We need the wall that divides an oil separator into a wet end and a clean end. The vessel is a horizontal cylinder, 742 mm inside. Gas at 0.15 m³/s must cross the wall only through three filter elements on its clean side; oil lying up to 40 mm below the vessel's axis must not cross.

Measured from the vessel's axis, the elements' axes lie at 217 left and 58 up, at 0 and 225 up, and at 217 right and 58 up. Each element is 210 mm outside. A ring, 149 mm outside and 141 inside, centres it on the wall. One M12 tie rod on each axis pulls the element against the wall with 5 kN.

The wall is wetted by ammonia and oil, and stays in for the vessel's life. Pressure is nearly equal on both sides. 60 a year.

The wall has to seal all round, pass gas at three places and anchor a rod in the middle of each. A single 12 mm plate of P355, laser-cut and welded to the shell, does all three. Its diameter is 738 mm, 2 mm clear all round. A rolled shell of this size may be 7 mm out of round, so about 738.5 mm across at its narrowest; a plate with only 0.2 mm clear all round would be 3 mm too wide there, and jam on its way in. The shell is jacked round as the plate goes in, and a fillet weld bridges the gap. The openings end 12 mm below the vessel's axis, and the plate is solid from there down to hold back the oil.

Each opening is 141 mm, flush with the ring's bore. A cross of 30 mm bars is left standing in it, and its centre is tapped M12 for the rod, so no separate anchor is needed. With 5 kN shared by two bars fixed at their ends, bending is 2,500 × 141 / 8 = 44,000 N mm. Even counting only the 18 mm of bar left beside the thread, that is about 100 MPa.

The cross blocks about half the opening. The gas then passes at about 6 m/s. The inner corners are rounded to 8 mm.

The part in CadQuery (millimetres):

```python
"""Separator bulkhead."""

import math
import cadquery as cq

WELD_GAP = 4  # on the diameter: a rolled shell may be 7 out of round
VESSEL_R, VESSEL_WALL = 381, 10
BULKHEAD_T = 12
BULKHEAD_BAR = 30
COALESCER_BORE = 150
COALESCER_CIRCLE = 225
COALESCER_ANGLES = (15, 90, 165)
COALESCER_SPIGOT_D, COALESCER_SPIGOT_WALL = COALESCER_BORE - 1, 4
COALESCER_THREAD = 12


def polar(r, angle):
    return r * math.cos(math.radians(angle)), r * math.sin(math.radians(angle))


coalescer_seats = [polar(COALESCER_CIRCLE, a) for a in COALESCER_ANGLES]

# A cross of bars in each coalescer bore carries its threaded seat
bars = (
    cq.Workplane("XZ")
    .pushPoints(coalescer_seats)
    .rect(COALESCER_BORE, BULKHEAD_BAR)
    .extrude(-BULKHEAD_T)
    .union(
        cq.Workplane("XZ")
        .pushPoints(coalescer_seats)
        .rect(BULKHEAD_BAR, COALESCER_BORE)
        .extrude(-BULKHEAD_T)
    )
)

# The four windows between the bars of each bore
windows = (
    cq.Workplane("XZ")
    .pushPoints(coalescer_seats)
    .circle(COALESCER_SPIGOT_D / 2 - COALESCER_SPIGOT_WALL)
    .extrude(-BULKHEAD_T)
    .cut(bars)
    .edges("|Y")
    .fillet(8)
)

plate = (
    cq.Workplane("XZ")
    .circle(VESSEL_R - VESSEL_WALL - WELD_GAP / 2)
    .pushPoints(coalescer_seats)
    .circle(COALESCER_THREAD / 2)
    .extrude(-BULKHEAD_T)
    .cut(windows)
)

result = plate
```
